A die bonder's tool moves fore and aft on two carriages, and this part stands on them and carries the upright rail for the tool's 14.3 mm lift. From the point midway between the carriages on their top faces (x right, y back, z up), the carriages are centred at x = ±20, each with four M3 threads 3 mm deep at ±7.5 across and ±5 along; the upright rail, 9 mm wide and 55 mm long, has its back at y = -20 and screws at z = 7.5 and 47.5, an M8 sensor points forward at x = -19, z = 43, its cable clip's M4 post is at x = 8, z = 33.5, a spring hangs from an M3 anchor at x = 15, z = 59.5, and two friction leaves sit on a left face at x = -31, with M3 screws at y = -16.5 and z = 5, 20.5 and 28.5. A hard push on the hand control can tip it with 240 N x 33 mm = 7.9 N m; 100 a year are needed, for indoor use.

What matters most is that the lift stands square to the carriages: an error of 1 in 1000 moves the tool 0.014 mm over 14.3 mm. An angle milled from one piece of 6061 has no joint to set, and the sole and the rail's seat are cut in the same set-up.

The seat is a groove 1 mm deep and 9.5 mm wide. The rail lies against its left edge.

The foot is 5.5 mm thick, so M3 x 8 screws reach 2.5 mm into the carriages' 3 mm threads without bottoming. At the front row of holes 7.9 N m gives about 32 MPa (7900 x 6 / (48.4 x 5.5²)), which is low for 6061.

The upright is 9 mm thick, which leaves 3 mm on each side of the leaves' threads in its edge. The root radius of 2 mm stays clear of the nearest screw heads, which begin about 4 mm behind the upright.

CAD program (build123d, mm):

```python
"""Y bracket. Rides on the Y carriages; its upright carries the Z way and the height sensor.

The brief's datum, midway between the carriages on their top faces, is at (0, 154, 112) here; the axes point the same ways."""

from collections import namedtuple
from build123d import *

UP = (0, 0, 1)
RIGHT = (1, 0, 0)
BACK = (0, 1, 0)
CUT = Mode.SUBTRACT
CLEAR = {2: 2.4, 3: 3.4, 4: 4.5, 5: 5.5}  # clearance holes
TAP_DEPTH = {3: 8, 4: 10, 5: 12}  # blind tapped holes
WAY_HEIGHT = 10
WAY_HOLES = (-20, 20)
CARRIAGE_HOLES = [(along, across) for along in (-5, 5) for across in (-7.5, 7.5)]
WAY_HALF, WAY_EDGE, WAY_PLAY, CARRIAGE_GRIP = 4.5, 1, 0.5, 5.5  # of the rail; the edge that locates it, and room on its other side; plate under a carriage screw's head
DECK_Z, DECK_T, PLATE_T = 79, 8, 7
X_WAY_Z = DECK_Z + DECK_T - WAY_EDGE
X_PLATE_Z = X_WAY_Z + WAY_HEIGHT
Y_WAY_X = (-20, 20)
Y_WAY_Z = X_PLATE_Z + PLATE_T - WAY_EDGE
Y_CARRIAGE_Y = 154
Y_BRACKET_Z, Y_BRACKET_HEEL, STAGE_HALF, BRACKET_ROOT = Y_WAY_Z + WAY_HEIGHT, 169, 30, 2
UPRIGHT_Y = (133, 142)
UPRIGHT_TOP = 175
Z_WAY_Z = 139.5
Z_WAY_Y = UPRIGHT_Y[0] + WAY_EDGE
Z_PLATE_TOP = 152
LIFT_X = 15
LIFT_Z = (119, 171.5)
UPRIGHT_TAPS = [*[(0, Z_WAY_Z + along) for along in WAY_HOLES], (LIFT_X, LIFT_Z[1])]
LEAF_Y = sum(UPRIGHT_Y) / 2
LEAF_Z = (117, 136.5)
LEAF_GAP = 1
Leaf = namedtuple("Leaf", "thickness width screws")
BRAKE_LEAF = Leaf(0.6, 16, (-4, 4))
LEAF_TAPS = [LEAF_Z[0], *[LEAF_Z[1] + across for across in BRAKE_LEAF.screws]]
SENSOR_AT = (-19, Z_PLATE_TOP + 3)
SENSOR_D = 8
UPRIGHT_CLIP = (8, 145.5)


def aim(at, way):
    """The place whose z axis points along way."""
    return Plane(Vector(at), z_dir=Vector(way)).location


def block(x, y, z, mode=Mode.ADD):
    """A box between two values on each axis."""
    with Locations((min(x), min(y), min(z))):
        Box(abs(x[1] - x[0]), abs(y[1] - y[0]), abs(z[1] - z[0]), align=Align.MIN, mode=mode)


def boss(d, at, way, length, mode=Mode.ADD):
    with Locations(aim(at, way)):
        Cylinder(d / 2, length, align=(Align.CENTER, Align.CENTER, Align.MIN), mode=mode)


def drill(d, at, way, depth):
    boss(d, at, way, depth, CUT)


def outline(points, plane=Plane.XY):
    """A sketch through corners (u, v), or (u, v, radius) where they are round."""
    with BuildSketch(plane) as sketch:
        Polygon(*[p[:2] for p in points], align=None)
        for u, v, radius in (p for p in points if len(p) == 3):
            fillet(sketch.vertices().sort_by_distance((u, v, 0))[0], radius)
    return sketch.sketch


def profile(points, x, mode=Mode.ADD):
    """An outline in y and z, extruded from x[0] to x[1]."""
    extrude(outline(points, Plane.YZ.offset(x[0])), x[1] - x[0], dir=RIGHT, mode=mode)


half, foot = STAGE_HALF + LEAF_GAP, Y_BRACKET_Z + CARRIAGE_GRIP
face, back = UPRIGHT_Y
with BuildPart() as bracket:
    profile([(face, Y_BRACKET_Z), (Y_BRACKET_HEEL, Y_BRACKET_Z), (Y_BRACKET_HEEL, foot), (back, foot, BRACKET_ROOT), (back, UPRIGHT_TOP), (face, UPRIGHT_TOP)], (-half, half))
    for x in Y_WAY_X:
        for along, across in CARRIAGE_HOLES:
            drill(CLEAR[3], (x + across, Y_CARRIAGE_Y + along, Y_BRACKET_Z), UP, CARRIAGE_GRIP)
    block((-WAY_HALF, WAY_HALF + WAY_PLAY), (face, Z_WAY_Y), (Y_BRACKET_Z, UPRIGHT_TOP), CUT)
    for x, z in UPRIGHT_TAPS:
        drill(3, (x, face, z), BACK, back - face + 2)
    for z in LEAF_TAPS:
        drill(3, (-half, LEAF_Y, z), RIGHT, TAP_DEPTH[3])
    for d, (x, z) in ((SENSOR_D + 0.5, SENSOR_AT), (4, UPRIGHT_CLIP)):
        drill(d, (x, face, z), BACK, back - face)

result = bracket.part
```
